Design the M12 connection point that is embedded in the cast resin of a 10 kV dry transformer.

- Two places of use: in each coil's two terminal bosses, and at both ends of each post insulator. One part should serve all.
- Datum: the outer contact face. Bolts and studs enter 14 to 18 from it.
- Contact: flattened copper tube ends, 23.2 wide, with 27 A passing into the coil.
- Coil boss: 38 high and 35 across at its tip, with the contact face 2 proud. A flat copper wire, 7.9 wide with a head 14 long, joins the inner end.
- Post: two of these on one axis, outer faces 137 apart, with a 75 kV impulse between them.
- Pull-out: 500 N on a cable stud acts 179 from the post's mounting face, which bears 21 from the bolt's axis. 500 x 179 / 21 = 4.3 kN.
- Tightening torque must not turn it in the resin.
- 3,600 a year.

One insert has to conduct, hold a thread and stay put in resin. Brass does the first two and turns quickly from bar, which suits a round part at 3,600 a year.

At 25.4 across, with 0.6 chamfers, the flat face is 24.2 wide and covers the 23.2 tube end. In the boss's tip it still leaves 4.8 of resin all round.

The length is 40, so on a coil it fills the 38 boss and stands 2 proud; the joint then clamps on metal, not resin. In a post, two of them leave 137 - 80 = 57 of resin for the impulse.

The M12 thread is 24 deep, 6 more than the longest stud needs. The hole is blind, with 7.7 of brass beyond the drill's point, so resin can't enter from behind.

A groove 4.15 wide and 1.5 deep takes the pull: 4.3 kN on its 113 mm² shoulder is 38 MPa. It lies below the full thread, where 6 of wall remains. The 10 long foot behind it is drawn smooth, and so misses the need on torque: only the resin's bond would keep the insert from turning. The foot must be knurled.

CAD program (FreeCAD, mm):

```python
"""Terminal insert."""

import math
import FreeCAD as App
import Part
from FreeCAD import Vector

INCH = 25.4
THREAD_PITCH = {5: 0.8, 8: 1.25, 10: 1.5, 12: 1.75, 16: 2}
TAP_DRILL, DRILL_ANGLE, MOUTH = {5: 4.2, 10: 8.5, 12: 10.2}, 118, 0.3
TERMINAL_INSERT = (INCH, 40, 12, 24)
INSERT_GROOVE, INSERT_FOOT, INSERT_EDGE = (4.15, 1.5), 10, 0.6  # a groove and a knurled foot key it in the resin; the knurl isn't drawn, and must be cut all the same


def drill_depth(d, depth):
    """To the drill's point, for a blind thread: the full diameter goes three pitches deeper than the thread."""
    return depth + 3 * THREAD_PITCH[d] + TAP_DRILL[d] / 2 / math.tan(math.radians(DRILL_ANGLE / 2))


def blind_thread(d, depth):
    """A tapped hole down from z = 0, with a countersunk mouth."""
    core, floor = TAP_DRILL[d] / 2, depth + 3 * THREAD_PITCH[d]
    points = [(0, 0), (0, -drill_depth(d, depth)), (core, -floor), (core, -depth), (d / 2, -depth), (d / 2, -MOUTH), (d / 2 + MOUTH, 0), (0, 0)]
    profile = Part.Face(Part.makePolygon([Vector(x, 0, z) for x, z in points]))
    return profile.revolve(Vector(0, 0, 0), Vector(0, 0, 1), 360)


def insert_body(d, length):
    body = Part.makeCylinder(d / 2, length, Vector(0, 0, -length))
    body = body.makeChamfer(INSERT_EDGE, [e for e in body.Edges if isinstance(e.Curve, Part.Circle)])
    height, depth = INSERT_GROOVE
    base = Vector(0, 0, INSERT_FOOT - length)
    groove = Part.makeCylinder(d, height, base).cut(Part.makeCylinder(d / 2 - depth, height, base))
    return body.cut(groove)


def brass_insert(d, length, thread, depth):
    return insert_body(d, length).cut(blind_thread(thread, depth))


result = brass_insert(*TERMINAL_INSERT)
Part.show(result)
```
